A drop weight hangs under an underwater vehicle on two permanent holding magnets, one beyond each end of the battery housing. Design the piece that carries a magnet from the housing's end lid.

Take the lid's axis and outer face as datum, with y up. The lid is 210 mm across and has two M6 threads, 10 mm deep, at x = ±14, y = −62. The magnet is 48 mm in diameter and points down. Its back lies at y = −98, its axis 44 mm out from the lid, and it has an M6 thread up its middle. Another unit fills the lid's face above y = −35.

The weight itself puts 33 N on each magnet. If it snags, the magnet lets go at 400 N. The piece must not draw flux from the magnet. It lives in fresh water down to 400 m. We need four a year.

The magnet hangs 44 mm out from the lid, so the piece is a small cantilever, and 400 N is the hardest pull it can feel.

An L of 4 mm sheet does this with one bend. It is 48 mm wide, like the magnet. At the bend, 400 N on a 42 mm lever gives 16,800 N mm. Divided by 48 × 4² / 6 = 128 mm³, that is 131 MPa, against a yield of about 205 MPa for 316. Under the weight alone it is 11 MPa.

316 is practically non-magnetic, so it doesn't shunt the magnet, and it needs no paint in fresh water.

The upright leg ends at y = −52, 10 mm above its screws and well below the unit on the lid. The foot runs 14 mm past the magnet's axis. The inside radius is 5 mm. All three holes are 6.6 mm and are laser-cut with the outline; tumbling takes off the sharp edges.

CAD program (build123d, mm):

```python
"""Magnet bracket."""

from functools import cache
from build123d import *

LID_BRACKET_HOLES = ((-14, -62), (14, -62))
MAGNET_OUT = 44
BRACKET_T = 4
BRACKET_Y = -98
CLEARANCE = {3: 3.4, 4: 4.5, 5: 5.5, 6: 6.6, 8: 9, 12: 13}


def facing(origin, z_dir, x_dir=None):
    return Location(Plane(origin, x_dir=x_dir, z_dir=z_dir))


def outline(*corners, plane=Plane.XY):
    """A polygon of (x, y) corners; a third number chamfers that corner, or rounds it if negative."""
    points = [corner[:2] for corner in corners]
    if sum(a[0] * b[1] - b[0] * a[1] for a, b in zip(points, points[1:] + points[:1])) < 0:
        points.reverse()
    with BuildSketch(plane) as sketch:
        Polygon(*points, align=None)
        for x, y, edge in (corner for corner in corners if len(corner) > 2):
            vertex = sketch.vertices().sort_by_distance((x, y, 0))[0]
            if edge > 0:
                chamfer(vertex, edge)
            else:
                fillet(vertex, -edge)
    return sketch.sketch


def section(*corners):
    """Half the section of a round piece, from (diameter, z) corners."""
    return outline(*[(d / 2, *rest) for d, *rest in corners], plane=Plane.XZ)


@cache
def turned(*corners):
    with BuildPart() as part:
        revolve(section(*corners), Axis.Z)
    return part.part


def drill(d, depth, above=2):
    """A hole down from each of the current locations."""
    add(turned((0, above), (d, above), (d, -depth), (0, -depth)), mode=Mode.SUBTRACT)


@cache
def make_magnet_bracket():
    """In the battery lid's sizes, from its outer face."""
    t, reach, top = BRACKET_T, MAGNET_OUT + 14, LID_BRACKET_HOLES[0][1] + 10
    with BuildPart() as part:
        extrude(outline((top, 0), (BRACKET_Y, 0, -2 * t - 1), (BRACKET_Y, reach), (BRACKET_Y + t, reach), (BRACKET_Y + t, t, -t - 1), (top, t), plane=Plane.YZ), 24, both=True)
        with Locations(*[(*hole, t) for hole in LID_BRACKET_HOLES], facing((0, BRACKET_Y + t, MAGNET_OUT), (0, 1, 0))):
            drill(CLEARANCE[6], t)
    return part.part


result = make_magnet_bracket()
```
